This piece closes the left wing of a survey drone that stands on its tail, and holds one of its landing legs. Sizes are in mm: out from the centre line, and height above the ground.

1. The wing's 0.5 skin ends 1,130 out. Its section there runs from height 351 to 542 and is 23 thick; the skin covers it from 427 up, and below that is an elevon, which ends 1,126 out and swings 35 degrees each way. Continue it, ending by 1,270 out.
2. The tip spar, a 16 tube, lies along the span at height 470, 1 from the chord plane toward the back, and ends 1,134 out.
3. The leg is a 10 tube, upright in the chord plane 1,141 out, from the ground to height 490. It must be changeable in the field with one hand tool.
4. The rear spar's front face is at height 428 at 1,100 out and 433 at 1,130. A hinge bracket's head, 3 thick, stands 5 ahead of it at 1,112 out.
5. Landing puts 90 N up and 40 N across on the foot.
6. Water must drain. 60 a year.

The side load on the leg governs. 40 N at the ground acts 350 below the socket's mouth, so a socket 140 long sees about 140 N at its mouth and 100 N at its top. I give it a 13.5 boss round a 10.3 bore, standing in a 1.2 web, with a closed floor at height 490 for the upward push.

A plug reaches 30 into the wing under its skin, and a sleeve inside it takes the tip spar, so the leg's load passes into the tube and not only the skin.

The leg is held by a slit clamp 16 long. One 2.9 screw closes it, reached through a 6.4 hole in the back.

Closed walls of 0.9 with a socket, sleeve and clamp inside suit printing in PA12 powder, then filling and painting. Two holes of 10 diameter let the powder out. Three of 2 drain water, one at each low point of the floor. A drain outboard of the web alone leaves water 73 deep inboard of it, about 4 ml, from height 368 up to the clamp's slits at 441. So one hole goes through the back 1,133 out at height 369, between the end wall and the leg's boss. The next is outboard of the boss, 1,151 out at height 371; at 375 it stands 4 above its floor. Farther out the floor rises to 372 at 1,175 and falls to 369 at its outer end, which keeps about 0.2 ml from that hole. The third lets this out through the belly, 1,227 out at height 370. The outer end curves 32 toward the back.

CAD program (CadQuery, mm):

```python
"""Left wing tip."""

import math
import cadquery as cq

BELLY, BACK = -1, 1
HALF_SPAN = 1250
LE_ROOT, LE_SWEEP = 611, 0.061  # leading edge: its height on the centre line, and its fall per mm of span
TE_ROOT, TE_SWEEP = 163, 0.166
NOSE_AHEAD, NOSE_WIDTH, NOSE_POWER = 240, 126, 1.85
CREST_BLEND = 20
HINGE_ROOT, HINGE_SWEEP = 247, 8.7
TIP_X = 1130
THICK_ROOT, THICK_TAPER = 27, 0.014  # half thickness
BODY_THICK, BODY_WIDTH, BODY_FULL = 49, 140, 0.55
NOSE_FULL, NOSE_FULL_WIDTH, NOSE_FULL_REACH = 0.25, 120, 0.48  # how much deeper the body's nose is, how wide and how far aft
CAMBER = 0.2
EDGE, LEAN = 1.3, 0.012  # half thickness of a trailing edge, and draft at a leading edge
SKIN = 0.5
BOND = 0.15
PLAY = 2 * BOND  # of a laser-cut slot or a printed socket
PLY = 3
PRINT_WALL = 0.9
TIP_ROWS = ((1145, 538, 353, 11), (1160, 531, 355, 10.4), (1175, 522, 357, 9.7), (1190, 509, 358, 8.8), (1205, 492, 359, 7.7),
            (1218, 474, 360, 6.5), (1230, 453, 361, 5.2), (1240, 430, 362, 3.8), (1247, 406, 363, 2.6), (HALF_SPAN, 386, 364, 1.4))
TIP_RISE, TIP_PLUG, TIP_RIB = 32, 30, 1.2
ROD_X, ROD_D, ROD_TOP, ROD_BOSS = 1141, 10, 490, 13.5
CLAMP_Z, CLAMP_LONG, CLAMP_OUT, CLAMP_SLIT, CLAMP_LUG = 450, 16, 9.5, (0.4, 1.6), 2.4  # the rod's clamp inside the tip
TIP_DRAINS = ((1133, 369), (1151, 371), (1227, 370))  # at the floor's low points: inboard of the web, outboard of the boss, and at the outer end, whose bend puts the hole in the belly
OUTER_HINGES = (531, 840, 1112)
FLOAT_NOTCH = 7  # leaves the hinge bracket's head 2 each way
WEB_AFT = 9.5
BREAK = 0.5
TAPPING_PILOT, TAPPING_CLEAR = 2.3, 3.2  # for a 2.9 screw in nylon
TIP_SPAR_X = (663, 1134)
TIP_SPAR_Y, TIP_SPAR_Z, TIP_SPAR_D = 1, 470, 16
SIN, COS = math.sin(math.radians(HINGE_SWEEP)), math.cos(math.radians(HINGE_SWEEP))
UNDER = SKIN + BOND


def bump(x, width, power=2):
    return math.exp(-abs(x / width) ** power)


def outboard(x):
    """Distance from the centre line, rounded over the crest."""
    return math.hypot(x, CREST_BLEND)


def leading(x):
    return LE_ROOT - LE_SWEEP * outboard(x) + NOSE_AHEAD * bump(x, NOSE_WIDTH, NOSE_POWER)


def trailing(x):
    return TE_ROOT + TE_SWEEP * outboard(x)


def hinge_z(x):
    return HINGE_ROOT + abs(x) * SIN / COS


def foil(q, front, rear, thick, full=1):
    """Half thickness and height on a NACA four-digit section. q runs from 0 at the nose to 1 at the tail; full under 1 moves the crest aft."""
    s = q * q * (full + (1 - full) * q * q)
    shape = 2.969 * math.copysign(math.sqrt(s), q) - 1.26 * s - 3.516 * s**2 + 2.843 * s**3 - 1.036 * s**4
    return thick * shape + EDGE * q * q, front - (front - rear) * q * (LEAN + (1 - LEAN) * q)


def wing(x, q, side):
    """The wing blends into the body, whose nose is fuller. Its camber dies out at the hinge line."""
    front, rear, body = leading(x), trailing(x), bump(x, BODY_WIDTH)
    fade = max(0, 1 - (q * q * (front - rear) / (front - hinge_z(outboard(x)))) ** 2) ** 2
    nose = NOSE_FULL * bump(x, NOSE_FULL_WIDTH) * bump(q, NOSE_FULL_REACH, 3)
    thick = (THICK_ROOT - THICK_TAPER * outboard(x) + BODY_THICK * body) * (1 + side * CAMBER * fade + nose)
    return foil(q, front, rear, thick, 1 - BODY_FULL * body)


def inside(form, x, q, side, inset):
    """A point of the section at x that lies inset under the surface."""
    side = side if q else 0
    (h, z), (hq, zq), (hx, zx) = form(x, q, side), form(x, q + 1e-5, side), form(x + 0.01, q, side)
    run = math.hypot(hq - h, zq - z)
    nh, nz = (z - zq) / run, (hq - h) / run
    inset *= math.hypot(1, ((hx - h) * nh + (zx - z) * nz) / 0.01)
    return (h - inset * nh if q else 0), z - inset * nz


def along_chord(form, x, z, side, inset):
    low, high = 0, 1
    for _ in range(30):
        q = (low + high) / 2
        low, high = (q, high) if inside(form, x, q, side, inset)[1] > z else (low, q)
    return q


def contour(form, x, side, inset, aft):
    """Points (y, z) of one side of a section, from the nose to the height aft."""
    end = along_chord(form, x, aft, side, inset)
    points = (inside(form, x, end * k / 16, side, inset) for k in range(17))
    return [(side * h, z) for h, z in points]


def curve(x, points):
    return cq.Edge.makeSpline([cq.Vector(x, y, z) for y, z in points], parameters=list(range(len(points))))


def full_section(x, belly, back):
    tail = cq.Edge.makeLine(cq.Vector(x, *back[-1]), cq.Vector(x, *belly[-1]))
    return cq.Wire.assembleEdges([curve(x, belly), curve(x, back), tail])


def loft(sections, ruled=False):
    return cq.Workplane(obj=cq.Solid.makeLoft(sections, ruled))


def facing(x, y, z, side):
    return cq.Plane(origin=(x, y, z), xDir=(1, 0, 0), normal=(0, side, 0))


def rib_plane(x, y, z):
    return cq.Plane(origin=(x, y, z), xDir=(0, 1, 0), normal=(1, 0, 0))


def hinge_plan(x):
    """On the hinge line: along it, ahead of it, out of the belly."""
    return cq.Plane(origin=(x, 0, hinge_z(x)), xDir=(COS, 0, SIN), normal=(0, -1, 0))


def round_bar(plane, d, start, end):
    return cq.Workplane(plane).workplane(offset=start).circle(d / 2).extrude(end - start)


def block(x, y, z):
    """A box from its ranges along the three axes."""
    (x0, x1), (y0, y1), (z0, z1) = sorted(x), sorted(y), sorted(z)
    return cq.Workplane("XY").box(x1 - x0, y1 - y0, z1 - z0, centered=False).translate((x0, y0, z0))


def about(middle, size):
    return middle - size / 2, middle + size / 2


def widened(span, by):
    return span[0] - by, span[1] + by


FAR = 120
THROUGH, ALL_HIGH = (-FAR, FAR), (0, 900)
CLAMP_SCREW = facing(ROD_X + CLAMP_OUT, CLAMP_SLIT[1] + CLAMP_LUG, CLAMP_Z, BACK)


def tip_section(row, inset):
    x, front, rear, thick = row
    rise, camber = TIP_RISE * (max(x - TIP_X, 0) / (HALF_SPAN - TIP_X)) ** 2, (HALF_SPAN - x) / (HALF_SPAN - TIP_X)

    def form(_, q, side):
        lean = wing(TIP_X, q, side)[0] / (wing(TIP_X, q, 0)[0] or 1) - 1 if q else 0
        return foil(q, front - 2 * inset, rear, thick * (1 + lean * camber))

    sides = [[(rise + y, z) for y, z in contour(form, x, side, inset, rear + 0.1 * inset * (front - rear))] for side in (BELLY, BACK)]
    return full_section(x, *sides)


def behind_ribs(x):
    """Height of the rear spar's front face."""
    return hinge_z(x) + (WEB_AFT + PLY) / COS


def make_right_wing_tip():
    """Closes the wing and bends toward the back. The landing rod's socket lies in a rib, and a long plug with the tip spar's sleeve takes its load into the wing.
    The rod stands against the socket's floor, and a slit clamp holds it; the clamp's screw is reached through the back."""
    rows = [(TIP_X, leading(TIP_X), trailing(TIP_X), THICK_ROOT - THICK_TAPER * TIP_X), *TIP_ROWS]
    rod, spar, start = cq.Plane.XY((ROD_X, 0, 0)), rib_plane(TIP_X, TIP_SPAR_Y, TIP_SPAR_Z), TIP_X - TIP_PLUG

    def plug(x0, x1, wall):
        return loft([full_section(x, *(contour(wing, x, side, UNDER + wall, behind_ribs(x) + BOND + wall) for side in (BELLY, BACK))) for x in (x0, x1)], ruled=True)

    room = loft([tip_section(row, PRINT_WALL) for row in [(TIP_X + 1.5, *rows[0][1:]), *rows[1:8]]])
    sleeve = round_bar(spar, TIP_SPAR_D + 2.6, -TIP_PLUG, ROD_X - TIP_X)
    jaw, reach = about(CLAMP_Z, CLAMP_LONG), CLAMP_SCREW.origin.x + 4
    web = block(about(ROD_X, TIP_RIB), THROUGH, ALL_HIGH).cut(block((TIP_X, HALF_SPAN), (0, FAR), widened(jaw, 1)))
    lugs = block((ROD_X, reach), (-FAR, CLAMP_SCREW.origin.y), jaw)
    slits = [block((ROD_X, reach + 1), CLAMP_SLIT, widened(jaw, 0.5)),
             *(block((ROD_X - ROD_BOSS / 2 - 0.5, reach + 1), (CLAMP_SLIT[0], ROD_BOSS / 2 + 0.5), (z, z + s)) for z, s in zip(jaw, (-1, 1)))]
    mouth = cq.Solid.makeCone((ROD_D + PLAY) / 2 + BREAK, (ROD_D + PLAY) / 2, BREAK, cq.Vector(ROD_X, 0, trailing(ROD_X) - 2), cq.Vector(0, 0, 1))
    tip = (
        loft([tip_section(row, 0) for row in rows])
        .cut(room.cut(web).cut(lugs))
        .union(plug(start, TIP_X, 0).cut(plug(start + PRINT_WALL, TIP_X - 0.5, PRINT_WALL)))
        .union(sleeve)
        .union(round_bar(rod, ROD_BOSS, trailing(ROD_X) - 2, ROD_TOP + 2))
        .cut(round_bar(rod, ROD_D + PLAY, 0, ROD_TOP))
        .cut(cq.Workplane(obj=mouth))
    )
    for tool in (*slits, round_bar(CLAMP_SCREW, 6.4, 0, 20), round_bar(CLAMP_SCREW, TAPPING_CLEAR, -CLAMP_LUG - 0.5, 0), round_bar(CLAMP_SCREW, TAPPING_PILOT, -10.5, 0),
                 *(round_bar(facing(x, 1, z, BACK), 2, 0, 20) for x, z in TIP_DRAINS)):
        tip = tip.cut(tool)
    tip = tip.cut(round_bar(spar, TIP_SPAR_D + PLAY, -TIP_PLUG, TIP_SPAR_X[1] - TIP_X))
    tip = tip.cut(cq.Workplane(hinge_plan(OUTER_HINGES[2])).center(0, WEB_AFT + PLY).rect(FLOAT_NOTCH, 12).extrude(FAR, both=True))  # the last hinge bracket's head
    for z, end in ((TIP_SPAR_Z - 20, 3), (ROD_TOP + 14, ROD_X - TIP_X + 2)):  # powder drains
        tip = tip.cut(round_bar(rib_plane(TIP_X, TIP_SPAR_Y, z), 10, -TIP_PLUG, end))
    return tip


part = make_right_wing_tip()

result = part.mirror("YZ")
```
